Keeps a hand truck's wheel away from its frame.

- It sits loose on a fixed 20 mm steel axle, between an aluminium frame plate and the wheel's hub; the gap is 14 mm.
- On the hub side it may touch only the bearing's inner ring, which is 25 mm in outside diameter. The parts beyond that ring turn.
- When the loaded truck is turned on the spot, the wheel can push sideways with about 500 N.
- The wheel must not be clamped: some end play has to remain.
- It gets wet and gritty, and nobody will grease it.
- The yearly need is 120.

A plain ring does this job, and the choices left are material and play. Acetal needs no grease, doesn't rust, and keeps the steel bearing ring off the aluminium plate.

The length is 13.5 mm, so the wheel keeps 0.5 mm of end play. The outside diameter is 24 mm, just inside the 25 mm ring, so the turning parts stay free. A 20.5 mm bore slides over the axle easily.

The edges have 0.5 mm chamfers, which leaves an end face from 21.5 to 23 mm in diameter, or 52 mm². The side push then gives 500 / 52 = 9.6 MPa, well within what acetal bears. The ring is drilled, faced, chamfered and parted off from rod.

The part in OpenSCAD (millimetres):

```openscad
// Wheel spacer.

$fn = 96;

HEAVY_PLATE = 6;
EDGE = 0.5;  // chamfer on turned edges
MAST_X = 155;
UPRIGHT_W = 30;
MAST_OUT = MAST_X + UPRIGHT_W / 2;
SLEEVE_D = 24;
HUB_X = 190;

// Half the section of a chamfered ring.
module ring_section(outside, bore, length, edge = EDGE) {
    a = bore / 2;
    b = outside / 2;
    polygon([
        [a + edge, 0], [b - edge, 0],
        [b, edge], [b, length - edge],
        [b - edge, length], [a + edge, length],
        [a, length - edge], [a, edge]
    ]);
}

rotate_extrude()
    ring_section(SLEEVE_D, 20.5, HUB_X - MAST_OUT - HEAVY_PLATE - 0.5);
```
